The end of a flexible busbar element needs an earthed casing that enters a standard socket: a hat section 92 mm high and 27.5 deep, its front face 77 high and its step 13.5 behind that face. From the joint's middle, where the next casing butts, it takes 11.7 mm long key lugs at 42 mm (top) and 20 mm (bottom), an M6 earth boss, 10 mm across and welded on inside, at 66, 31.8 below mid-height, M4 weld nuts with 5.5 mm pilots at 78, 33.5 off mid-height, an earth strap's 1 mm legs from 71.5 to 87, 39.3 off, an insulator's 3 mm studs at 89, 30 off, and its 3.7 x 5.7 mm lugs at 99, 32 off, and a collar's screws, 2.9 mm, at 111.5, 42 off; from 116 mm on, a cable chain follows whose front lies 8.5 mm further back. It carries 1.4 kA of earth fault current for one second, may get wet inside, and 3,000 are wanted a year.

The socket fixes the section, and the earth duty asks for steel. Galvanised DX51D, 0.8 mm thick, gives about 142 x 0.8 = 114 mm² where it is uncut.

At 3,000 a year a progressive die does not pay, so the blank is laser-cut and bent on a press brake, with an inside radius of one thickness. The holes take their mates with little play: 3.4 mm for the studs, 4 x 6 mm windows for the lugs, 3.1 mm for the collar's screws. Slots at the step pass the strap's legs. The key windows are 12 mm long and wrap 3 mm round the front corners. Holes close to a bend are drilled after bending, so they stay round.

Past 111 mm the front face bends back at 33 degrees and leads down towards the thinner chain. At the joint the rear edges are cut back 1.5 mm over about 4 mm, which guides the casing into the socket. Drain holes of 4 mm let water out of the side walls.

The model, in build123d:

```python
"""Left channel. x runs from the joint's middle and z from mid-height; the front face looks to -y and lies at y = -18."""

from math import radians, tan
from build123d import *

HEIGHT = 92
DEPTH = 27.5
TOP, BACK = HEIGHT / 2, 9.5
WEB, STEP, SHOULDER = BACK - DEPTH, -4.5, 38.5
SHEET = 0.8
PLAY = 0.3
INSIDE = SHOULDER - SHEET - PLAY
TIP_X, CHANNEL_L, RAMP_X, RAMP_END, RAMP_ANGLE, RAMP_Z = 0.1, 116, 111, 120.5, 33, 36.5
GUIDE_L, GUIDE_H = 4, 1.5  # lead-in at the rear edges
NOTCH_L, NOTCH_MOUTH, NOTCH_FLOOR, NOTCH_R = 20, 36, 21.5, 5
KEYS, KEY_L, KEY_Z, KEY_DEPTH = [(42, 1), (20, -1)], 12, 32.5, 3
WINDOW_X, WINDOW_Z, WINDOW_L, WINDOW_H = 99, 32, 4, 6
DRAIN_X, DRAIN_Y, DRAIN_D = 54, -12.5, 4
MARK_X, MARK_L, MARK_W, MARK_DEPTH = 69, 70, 0.8, 0.2
STRAP_X = 71.5
LEG_END = 87
SLOT_Z = 41.2
NUT_X = 78
NUT_Z = 33.5
NUT_PILOT = 5.5
STUD_X = 89
STUD_Z = 30
STUD_HOLE = 3.4
SCREW_X = 111.5
SCREW_Z = 42
SCREW_HOLE = 3.1
SIDES = (1, -1)


def across(x):
    """The plane (y, z) at x; it faces right."""
    return Plane.YZ.offset(x)


def upright(y):
    """The plane (x, z) at y; it faces the front."""
    return Plane.XZ.offset(-y)


def level(z):
    return Plane.XY.offset(z)


def pad(plane, u, v, depth, taper=0, mode=Mode.ADD):
    """Extrudes the rectangle that spans u and v; a single number spans both sides of the middle."""
    u, v = (s if isinstance(s, tuple) else (-s, s) for s in (u, v))
    with BuildSketch(plane) as sketch:
        with Locations((sum(u) / 2, sum(v) / 2)):
            Rectangle(abs(u[1] - u[0]), abs(v[1] - v[0]))
    extrude(sketch.sketch, abs(depth), dir=plane.z_dir * depth, taper=taper, mode=mode)


def about(middle, size):
    return middle - size / 2, middle + size / 2


def both_sides(half):
    return [(u, -v) for u, v in reversed(half)] + half


def bent(plane, line, thickness, radius):
    """The section of a strip that is bent along its middle line."""
    with BuildSketch(plane) as section:
        with BuildLine():
            FilletPolyline(line, radius=radius + thickness / 2)
        trace(line_width=thickness)
    return section.sketch.clean()


HALF = SHEET / 2
CHANNEL_LINE = both_sides([(WEB + HALF, SHOULDER - HALF), (STEP + HALF, SHOULDER - HALF),
                           (STEP + HALF, TOP - HALF), (BACK, TOP - HALF)])
RAMP_ROOT = RAMP_X - 1
RAMP_LINE = [(RAMP_ROOT, WEB + HALF), (RAMP_X, WEB + HALF),
             (RAMP_END, WEB + HALF + (RAMP_END - RAMP_X) * tan(radians(RAMP_ANGLE)))]
MITRE = [(RAMP_ROOT, WEB + 2.5 * SHEET), (CHANNEL_L, WEB + 2.5 * SHEET + (CHANNEL_L - RAMP_X) * tan(radians(RAMP_ANGLE)))]
hand = 1

with BuildPart() as channel:
    extrude(bent(across(TIP_X), CHANNEL_LINE, SHEET, SHEET), CHANNEL_L - TIP_X, dir=(1, 0, 0))
    with BuildSketch():
        Polygon((RAMP_ROOT, WEB), (CHANNEL_L, WEB), *reversed(MITRE), align=None)
        Polygon((TIP_X, BACK), (TIP_X, BACK - GUIDE_H), (TIP_X + GUIDE_L, BACK), align=None)
    extrude(amount=TOP, both=True, mode=Mode.SUBTRACT)
    extrude(bent(level(0), RAMP_LINE, SHEET, SHEET), RAMP_Z, both=True)
    with BuildSketch(upright(WEB)) as cuts:
        Polygon(both_sides([(NOTCH_L, NOTCH_FLOOR), (TIP_X, NOTCH_MOUTH)]), align=None)
        fillet(cuts.vertices().group_by(Axis.X)[-1], NOTCH_R)
        with Locations([(WINDOW_X, side * WINDOW_Z) for side in SIDES]):
            Rectangle(WINDOW_L, WINDOW_H)
        with Locations([(STUD_X, side * STUD_Z) for side in SIDES]):
            Circle(STUD_HOLE / 2)
        with Locations([(NUT_X, side * NUT_Z) for side in SIDES]):
            Circle(NUT_PILOT / 2)
    extrude(amount=-SHEET, mode=Mode.SUBTRACT)
    pad(upright(WEB), about(MARK_X, MARK_W), MARK_L / 2, -MARK_DEPTH, mode=Mode.SUBTRACT)
    for x, side in KEYS:
        pad(upright(WEB), about(x, KEY_L), (hand * side * KEY_Z, hand * side * TOP), -KEY_DEPTH, mode=Mode.SUBTRACT)
    for side in SIDES:
        pad(upright(STEP - 2 * SHEET), (STRAP_X - PLAY, LEG_END + PLAY), (side * INSIDE, side * SLOT_Z),
            -3 * SHEET, mode=Mode.SUBTRACT)
        with Locations(upright(STEP) * Pos(SCREW_X, side * SCREW_Z)):
            Hole(SCREW_HOLE / 2, SHEET)
        with Locations((DRAIN_X, DRAIN_Y, side * SHOULDER)):
            Hole(DRAIN_D / 2, SHEET)

result = channel.part
```
